A drone trails a water hose. The hose's clamp needs something to sit on that spreads its pull over two rods of the landing gear. Measure x sideways from the middle.
- Two clips on the rods offer flat undersides in one plane, from x = 80 to 99 mm on both sides, with 4.5 mm vertical holes at x = ±94.
- The clamp's foot, 48 mm wide and 20 mm deep, rests on top in the same plane, with 5.5 mm vertical holes at x = ±16. All four holes lie on one line.
- The clamp's body hangs down 10 mm behind that line, so nothing may reach further back there.
- The hose pulls down with 300 N, 24 mm behind the line of holes.
- Spray and dust. 200 a year.

Clips and clamp foot share one plane, so a plain flat bar under the clips does the job: sawn, and drilled with four holes in a jig. It is 208 mm long, which leaves 10 mm beyond the outer holes, and 20 mm wide, so its rear face just meets the clamp's body.

The thickness comes from bending. Each side carries 150 N over the 78 mm between its two holes, or 11.7 N m. At the inner hole 14.5 x 10 mm of metal is left, with a section modulus of 242 mm³, so the stress is 48 MPa. The hose also twists the bar with 300 N x 24 mm = 7.2 N m, half to each side, which adds about 7 MPa of shear. 6061-T6 yields at 240 MPa, so 10 mm is ample. The bar is tumbled and anodised against the wet.

The part in build123d (millimetres):

```python
"""Anchor bridge."""

from build123d import *

LONG_ROD_X = 80
SADDLE_SCREW = 14
ANCHOR_BOLT_X = 16
BRIDGE = (208, 20, 10)
CLEAR = {3: 3.4, 4: 4.5, 5: 5.5}
Z = Vector(0, 0, 1)
SIDES = (-1, 1)


def rod(start, direction, diameter, length):
    return Solid.make_cylinder(diameter / 2, length, Plane(origin=Vector(start), z_dir=direction))


def block(xs, ys, zs):
    return Solid.make_box(xs[1] - xs[0], ys[1] - ys[0], zs[1] - zs[0], Plane((xs[0], ys[0], zs[0])))


def span(width):
    return (-width / 2, width / 2)


BRIDGE_HOLES = [((s * x, 0, 0), -Z, CLEAR[d], BRIDGE[2]) for x, d in ((LONG_ROD_X + SADDLE_SCREW, 4), (ANCHOR_BOLT_X, 5)) for s in SIDES]
blank = block(span(BRIDGE[0]), span(BRIDGE[1]), (-BRIDGE[2], 0))
holes = BRIDGE_HOLES

with BuildPart() as part:
    add(blank)
    add([rod(*hole) for hole in holes], mode=Mode.SUBTRACT)

result = part.part
```
